Please design the cross piece at the very front of a combat robot's lower jaw. We build one a year.

Take the middle of its rear face as datum. Four frame rails of 15 x 15 x 1.5 mm steel tube butt on that face at mid-height, centred 68 and 88 mm to each side, and are welded on. A 4 mm plate that takes the bite is welded along the top rear edge, between the inner rails.

A floor scoop swings about the piece's long axis on two lugs, whose inner faces are 201 mm apart. Each end needs a welded-in fitting for a hinge screw with an 8 mm shoulder; the fitting's spigot is 10.8 mm across and 24 mm long, its collar is 2 mm thick, and the lug wants 0.5 mm of play.

Count on the full 2 kN bite pressing down at the middle.

I match the rails with a 15 mm square tube in S355, so that their ends match the height of its rear face. If the whole 2 kN fell on this piece between the inner rails, it would bend with 2,000 x 0.136 / 4 = 68 N m. With a 2 mm wall the section is 377 mm³ and the stress 180 MPa, about half of yield, and the bite plate takes a share in practice.

The wall is 2 mm rather than the rails' 1.5 because they butt on its flat face, where a thin wall would dent between its corners. The bore that remains, 11 mm, takes the spigots of the hinge fittings.

The length is 196 mm: 201 between the lugs, less two collars of 2 mm and two plays of 0.5 mm. Both ends are sawn square, so the hinge screws line up on the tube's axis. If the tube has a weld seam inside, it is filed flush for 24 mm at each end, since the 10.8 mm spigots have only 0.2 mm to spare in the bore. There is nothing else to machine.

The part in FreeCAD (millimetres):

```python
"""Nose tube. Its axis is x, from the right end at x = 0; z is up and y points to the rear, so the middle of the rear face is at (98, 7.5, 0)."""

import FreeCAD as App
import Part
from FreeCAD import Vector

RAIL = (15, 1.5, 2)  # square tube: size, wall, corner radius
STRUT = (RAIL[0], 2, RAIL[2])  # the nose tube, on which the rails butt, has a thicker wall
NOSE_W = 98

size, wall, corner = STRUT
length = 2 * NOSE_W
bore = size - 2 * wall

tube = Part.makeBox(length, size, size, Vector(0, -size / 2, -size / 2))
tube = tube.makeFillet(corner, [e for e in tube.Edges if abs(e.Length - length) < 1e-6])
tube = tube.cut(Part.makeBox(length + 2 * size, bore, bore, Vector(-size, -bore / 2, -bore / 2)))

result = tube
Part.show(result)
```
